Electronics on a vineyard robot sit in a round, open-topped pod. It needs a cover that keeps rain out while cables and air still pass. We build two a year.

Datum: centre of the plane on which the cover rests.
- Four posts with M5 threads stand on a 129 mm radius, at 45° to the axes.
- The pod's mouth is 70 mm below the datum: 246 mm bore, 270 mm outside.
- Side plates stand 161 mm to either side. Flat ears join them to the pod's rim, flush with its mouth.
- The robot may stand tilted by 27° in vertical rain. Cables up to 8 mm thick leave over the pod's edge.
- The cover carries a main switch at (5, -92) and a charging socket at (44, -74), both with 22 mm necks. It also carries an antenna with a 12 mm neck at (-8, -45), and a cable bush for a 6 mm hole at (-26, -100).
- The switch is turned by hand.

Tilt decides the depth of this cover. Its skirt has a radius of 147 mm and ends 32 mm below the datum, which is 38 mm above the pod's mouth. Rain reaches the 123 mm radius of the mouth only if it slants by more than atan(24 / 38) = 32°, so at 27° of tilt none falls straight in. The 38 mm gap lets cables and air through. Wind-driven rain can still get in, and so can water that lands on the pod's rim and runs downhill. So the cover alone does not keep rain out at 27°: the outer 7 mm of the uphill rim gets wet, as do the ears, which no deeper skirt can shade, and that water runs into the mouth. I have therefore asked the pod's designer for a 2 mm rubber strip, glued round the inside of its mouth and standing 5 mm above the rim, so that this water runs round the mouth and off the rim. That leaves 33 mm for cables and air. The pod still lacks this strip, and must get it before the robot goes out in the rain.

I spin it from 2 mm 5052-H32. For two a year, one turned former is enough, and a round shell has no seams. The side steps out by 6 mm below the crown, which stiffens the wall. The bends are rounded so that the sheet follows the former.

A 4.5 mm hole in the centre holds the blank on the former, and a screw shuts it afterwards. The holes for posts, switch, socket, antenna and bush are drilled after spinning, because forming would distort them. Those for switch, socket and antenna are 22.3 and 12.3 mm wide, because holes of the necks' own size would leave no play.

The model, in CadQuery:

```python
"""Pod lid."""

import math
import cadquery as cq

CLEARANCE = {2: 2.4, 2.5: 2.9, 3: 3.4, 4: 4.5, 5: 5.5, 6: 6.6, 8: 9.0}
LID_POST_R = 129
LID_R, LID_STEP, LID_H, LID_T = 147, 6, 34, 2
SWITCH_AT, ANTENNA_AT, CHARGE_AT, ANTENNA_BUSH_AT = (5, -92), (-8, -45), (44, -74), (-26, -100)
ANTENNA_BUSH = (6, 2.5)


def polar(radius, angle):
    return radius * math.cos(math.radians(angle)), radius * math.sin(math.radians(angle))


def ring_of(radius, count, start=0):
    return [polar(radius, start + 360 * k / count) for k in range(count)]


LID_POSTS = ring_of(LID_POST_R, 4, 45)
SWITCH_HOLE = 22.3  # this and the antenna's hole are 0.3 wider than the necks
ANTENNA_HOLE = 12.3

crown, skirt, slant = LID_R - LID_STEP, LID_R, LID_T * math.tan(math.radians(22.5))
wall = cq.Sketch().polygon([
    (0, LID_T), (0, 0), (crown - LID_T, 0), (crown - LID_T, -9), (skirt - LID_T, -15), (skirt - LID_T, LID_T - LID_H), (skirt, LID_T - LID_H),
    (skirt, -15 + slant), (crown, -9 + slant), (crown, LID_T), (0, LID_T),
])
for radius, spots in ((4, [(crown - LID_T, 0), (crown - LID_T, -9), (skirt - LID_T, -15)]), (4 + LID_T, [(crown, LID_T), (skirt, -15 + slant)]), (4 - LID_T, [(crown, -9 + slant)])):
    for x, y in spots:
        wall = wall.reset().vertices(cq.selectors.NearestToPointSelector((x, y, 0))).fillet(radius)
wall.reset()

lid = (
    cq.Workplane("XZ")
    .placeSketch(wall)
    .revolve(360, (0, 0, 0), (0, 1, 0))
    .copyWorkplane(cq.Workplane("XY", origin=(0, 0, LID_T)))
    .pushPoints(LID_POSTS)
    .hole(CLEARANCE[5])
    .pushPoints([(0, 0)])
    .hole(CLEARANCE[4])  # centres the blank on the mandrel, and is shut by a screw
    .pushPoints([SWITCH_AT, CHARGE_AT])
    .hole(SWITCH_HOLE)
    .pushPoints([ANTENNA_BUSH_AT])
    .hole(ANTENNA_BUSH[0])
    .pushPoints([ANTENNA_AT])
    .hole(ANTENNA_HOLE)
)

result = lid
```
